Job: let a child's finger work a tiny slide switch inside a toy quadcopter's tail without breaking it. Datum: craft centre, ground z = 0, tail toward −x, mm.
- Tail wall: x −24.5 to −23.5 at the middle of its rim. It bulges toward the tail, with a radius of 29.2 outside and 28.2 inside, and leans 1° inward going down. Its notch opens at the rim, z 17.2, and is 3.5 wide at its floor, z 15.05, with sides leaning out 3°. A cover's rim, x −25.3 to −24.3, closes it from above at z 17.2.
- Switch lever: 1.3 wide, z 17.4 to 18.2, x −23.1 to −20.7, under a circuit board at z 18.5. It travels 1.5 sideways and clicks at both ends.
- A finger's push must end in the wall, not in the switch.
- The notch must stay covered in both positions.
- Dropped in from above before the cover goes on; it can't come out afterwards.
- 100,000 a year.

To protect the switch, the wall has to stop the finger first. A 2 mm neck in the 3.5 mm notch gives the 1.5 mm of travel, and a fork holds the 1.3 mm lever with 0.4 mm of play, so the switch clicks home by itself.

Two flanges straddle the wall, with 0.15 mm outside and 0.4 mm inside at the middle, and keep the slider from falling either way. The inner gap is the wider because the wall's bulge and lean take 0.24 mm of it at the flange's end when the slider is at a stop, and the flange's own draft gives 0.02 mm back, which leaves 0.18 mm. Both are 5.4 mm wide, so the notch stays covered at both ends of travel. The neck's top at z 17.0 runs 0.2 mm under the cover's rim, which traps it.

The fork's two prongs rise from the inner flange to z 18.25, past the lever's full height but 0.25 mm short of the board. ABS is stiff enough at 1.25 mm and slides on the wall without grease. The shape has no undercut along the vertical, so a plain two-part mould can make it, but upright faces without draft would drag in the steel. They therefore lean 0.5° both ways from a parting line at z 17.0, which takes less than 0.03 mm off any face. The neck keeps its 2 mm at its foot, where it meets the notch's sides, and is 0.03 mm wider at its top, so the travel stays 1.5 mm.

The model, in build123d:

```python
"""Switch slider. Two flanges straddle the tail wall; a fork on the inner one takes the switch's lever, with play, so that the wall stops the finger and the switch clicks home by itself."""

from build123d import *

WALL = 1.0
PLAY = 0.15
DRAFT = 0.5  # both ways from the parting line, at the top of the flanges
BODY_HALF_L = 25.3
BELLY_INSET = 0.8
BOARD_Z = 18.5
LEVER_W = 1.3
LEVER_PLAY = 0.4
SLIDER_Z = (14.2, 15.2, 17.0)
SLIDER_NECK = 2.0
SLIDER_FLANGE = (1.25, 5.4)
SIDES = (1, -1)


def level(z):
    return Plane.XY.offset(z)


def hanging(plan, depth, full_z):
    """The plan extruded downward, narrowing by the draft. It has its full size at full_z."""
    with BuildPart() as prism:
        extrude(plan, -depth)
        draft(prism.faces().sort_by(Axis.Z)[1:-1], level(full_z), -DRAFT)
    return prism.part


wall = BELLY_INSET - BODY_HALF_L
low, neck, top = SLIDER_Z
thick, wide = SLIDER_FLANGE
outer, inner = wall - PLAY - thick / 2, wall + WALL + 0.4 + thick / 2
with BuildSketch(level(top)) as flange_plan:
    RectangleRounded(thick, wide, 0.2)
with BuildSketch(level(top)) as neck_plan:
    with Locations(((outer + inner) / 2, 0)):
        Rectangle(inner - outer, SLIDER_NECK)
flange = hanging(flange_plan.sketch, top - low, top)
with BuildPart() as slider:
    with Locations((outer, 0), (inner, 0)):
        add(flange)
    add(hanging(neck_plan.sketch, top - neck, neck))  # full at its foot, which meets the notch's sides
    with BuildSketch(level(top)):
        with Locations(*[(inner, side * (LEVER_W + thick + LEVER_PLAY) / 2) for side in SIDES]):
            Rectangle(thick, thick)
    extrude(amount=BOARD_Z - 0.25 - top, taper=DRAFT)

result = slider.part
```
